- Joins the two main cylinders of a plate shear, so that oil pushed out of one drives the other.
- Datum: midway between the cylinders, on the cut line, at the frame's top. x is to the right, y to the rear, z up, in mm.
- The tube's ends seat at (1195, 279, 65) and (−1195, 219, 316). Both leave to the rear, into 24° cone couplings for 22 mm tube. The nuts cover the first 12 mm.
- The cylinders are 220 mm across, upright at x ±1195, y 85.
- Stay above the frame's top, and in front of y 725, where the pump motor starts.
- Pressure: up to 23.1 MPa, pulsing with every cut. Flow: 45 l/min.
- 60 a year.

At 23.1 MPa and 45 l/min the choice is seamless steel tube, 22 × 2.5 mm. Its 17 mm bore keeps the oil at 3.3 m/s, and the stress at the bore is about 92 MPa, which S235 bears with room for pulsing.

Both ends point to the rear, so the pipe leaves one cylinder, turns, crosses the machine and turns back into the other. Four bends do this. The long middle run lies level 65 mm above the frame, and a slanting leg climbs the 251 mm to the higher port. The rearmost corner is at y 561, clear of the motor.

All bends have the same 55 mm radius, two and a half diameters, so one former bends the whole pipe cold. About 54 mm stays straight at the tighter end, enough for the nut to slide back. The ends are left bare, because the couplings' cutting rings grip the plain tube.

Two plastic clamps hold the level run, at x 600 and x −200. Without them 2.9 m of tube would hang free between its couplings, where 22 mm tube wants a clamp at least every 1.5 m, or it shakes and tires at the ends; with them the longest free length is 1.4 m.

The frame is open under this run, so each clamp stands on a stiff bracket that reaches 290 mm back from the front panel to the pipe: 40 × 40 × 4 mm square tube, welded to a 5 mm foot that is bolted to the panel's top edge. With the clamp's 18 mm under the pipe's axis that makes 63 of the 65 mm, and shims under the foot make up the rest, so that closing the clamp doesn't bend the pipe. The front panel's designer is asked for four M10 threads, 20 mm deep, in the middle of that edge, 35 mm to either side of each clamp.

The part in CadQuery (millimetres):

```python
"""Link pipe.

The solid's origin is the middle of the tube's right end, (1195, 279, 65) from the brief's datum; the axes point the same way.
The heights below count from the floor, 1790 under the frame's top.
"""

import cadquery as cq

Y = cq.Vector(0, 1, 0)
TOP = 1790
ROD_X = 1195
ROD_Y = 85
PORT_HIGH, PORT_LOW, PORT_FLAT = 316, 65, 106  # above the seat, and the spot face from the axis
FITTING_SEAT = 28
HOLDING_L = 60  # valve screwed into the barrel's lower port

MASTER_LOW = cq.Vector(ROD_X, ROD_Y + PORT_FLAT, TOP + PORT_LOW)
SLAVE_TOP = cq.Vector(-ROD_X, ROD_Y + PORT_FLAT, TOP + PORT_HIGH)
MASTER_HOLD = MASTER_LOW + Y * HOLDING_L

tube, wall, radius = 22, 2.5, 55  # outside diameter, wall, bend radius
start = MASTER_HOLD + Y * FITTING_SEAT
points = [
    start,
    MASTER_HOLD + Y * 185,
    cq.Vector(830, 190, TOP + PORT_LOW),  # the level run starts here; its clamps stand at x 600 and -200
    cq.Vector(-245, 190, TOP + PORT_LOW),
    SLAVE_TOP + Y * 370,
    SLAVE_TOP + Y * FITTING_SEAT,
]
line = cq.Wire.makePolygon([p - start for p in points]).fillet(radius)

result = (
    cq.Workplane("ZX")
    .circle(tube / 2)
    .circle(tube / 2 - wall)
    .sweep(line)
)
```
